Oil falls from a pump's upper bearing towards the motor below. This part must keep it out of the motor's air gap and lead it to a gutter in the housing.

Heights are from the motor stator's top face; the stator is 72 mm outside and 41 mm inside. The housing's bore is 71.9 mm up to 3 mm, where a ledge narrows it to 66 mm. The gutter's floor is at 5 mm, and the gutter reaches out to 84 mm across.

A shaft turns in the middle at 24,000 rpm. Its magnet, 40 mm across, ends at 3.5 mm. Above that the shaft is 22.6 mm across up to 19.5 mm, then widens to a 25 mm thread. A locknut, 38 mm across, starts at 21.5 mm.

The part goes in before the motor, from below. It carries only the oil's weight, in backing vacuum and in a 100 °C bake. 300 a year.

A cone does this job: oil that lands on it runs outward to the gutter. I turn it from 6061 bar.

The cone falls 10 mm from the middle to its edge, a slope of about 27°. Its edge is 65.9 mm across and level with the gutter's floor, so there is no step to hold the oil back.

The centre hole is 24 mm. That clears the 22.6 mm shaft by 0.7 mm all round, yet it is smaller than the 25 mm thread above. While the shaft turns, it flings oil off the thread, outward and clear of the hole. At rest the thread overlaps the shield by only 0.5 mm all round, so a last drop can still creep down the shaft and through the hole into the air gap; the shield does not stop that. The shaft must change for it: after the locknut, a steel ring 30 mm across and 2 mm thick has to be shrunk on just below the thread, where there are 4.5 mm above the shield. With its underside hollowed, drops fall from its outer edge, 3 mm outside the hole's edge, onto the cone.

Underneath, a recess 42 mm across and 5 mm deep makes room for the magnet's end, with 1 mm round it and 1.5 mm over it.

The rim is 3 mm thick, just the space between the motor and the housing's ledge. The motor holds it there, so it needs no screws.

The model, in FreeCAD:

```python
"""Oil shield. A roof over the motor's air gap; it sheds the oil into the gutter."""

import FreeCAD as App
import Part
from FreeCAD import Vector

FIT = 0.03
EDGE = 0.5
HOUSING_NECK_R = 21
MOTOR_R = 36
MOTOR_SEAT = MOTOR_R - 0.05  # the stator is shrunk in
SHIELD_R, SHIELD_IN, SHIELD_RIM, SHIELD_FOOT, SHIELD_H = 33, 12, 3, 5, 15


def turned(*corners):
    """Revolves a section about z. A corner is (r, z)."""
    points = [Vector(r, 0, z) for r, z in corners]
    section = Part.Face(Part.makePolygon(points + points[:1]))
    return section.revolve(Vector(0, 0, 0), Vector(0, 0, 1), 360)


shield = turned((HOUSING_NECK_R, 0), (MOTOR_SEAT - EDGE, 0), (MOTOR_SEAT - EDGE, SHIELD_RIM), (SHIELD_R - FIT, SHIELD_RIM),
                (SHIELD_R - FIT, SHIELD_FOOT), (SHIELD_IN + 1, SHIELD_H), (SHIELD_IN, SHIELD_H), (SHIELD_IN, SHIELD_FOOT),
                (HOUSING_NECK_R, SHIELD_FOOT))

result = shield
Part.show(result)
```
